- Needed: 1,000 a year of an insulator that carries the pins of a mass spectrometer through its vacuum wall.
- Datum: the face on the air side, and the axis.
- Eight metal pins, 1.6 mm thick, on an 11.5 mm radius at 30, 60, 120, 150, 210, 240, 300 and 330°.
- One metal tube, 7 mm outside, on the axis.
- A metal ring with a 28 mm bore surrounds it from 1 to 5 mm above the datum, with a step against the far face.
- All these joints are brazed and must be helium-tight.
- Voltage to the ring: up to 1 kV, with at least 7 mm of creepage in air from each pin.
- A plug's face stands 13.5 mm away on the air side.
- 1 bar across it; bakes at 200 °C.

Creepage shapes this disc. On a flat face a pin would be only 1.65 + 1.0 = 2.65 mm from the ring. So each pin gets a collar on the air side, 4 mm across and 4.5 mm high. Counting the 0.4 mm gap round the pin as bridged, the path is 0.4 + 0.8 + 4.5 + 0.45 + 1.0 = 7.15 mm. The collars stay 9 mm short of the plug.

Alumina stands the brazing, the bake and the voltage. The disc is pressed with its collars and fired, since drilling fired ceramic is slow. Only the surfaces that need a close fit are then ground with diamond: the 27.9 mm outside, the 7.1 mm centre hole and the vacuum face. The 1.7 mm pin holes stay as fired.

The disc is 5 mm thick. Under 1 bar it bends at about 1.24 × 0.1 × (13.6 / 5)² = 0.9 MPa, so pressure does not govern.

The part in CadQuery (millimetres):

```python
"""Feedthrough disc."""

from math import cos, radians, sin
import cadquery as cq

DISC_D = 27.9
DISC_T = 5
SHED_D, SHED_BORE, SHED_H = 4, 2.4, 4.5  # collars on the air side, for 7 mm of creepage from pin to rim
GUARD_HOLE = 7.1
PIN_R = 11.5
PIN_HOLE = 1.7
PINS = {"RFA": 30, "RFB": 60, "TP": 120, "FOCUS": 150, "HV": 210, "FIL-": 240, "FIL+": 300, "ANODE": 330}


def polar(r, angle):
    return r * cos(radians(angle)), r * sin(radians(angle))


pins = [polar(PIN_R, angle) for angle in PINS.values()]

disc = (
    cq.Workplane("XY")
    .circle(DISC_D / 2)
    .circle(GUARD_HOLE / 2)
    .pushPoints(pins)
    .circle(PIN_HOLE / 2)
    .extrude(DISC_T)
)

sheds = (
    cq.Workplane("XY")
    .pushPoints(pins)
    .circle(SHED_D / 2)
    .pushPoints(pins)
    .circle(SHED_BORE / 2)
    .extrude(-SHED_H)
)

result = disc.union(sheds)
```
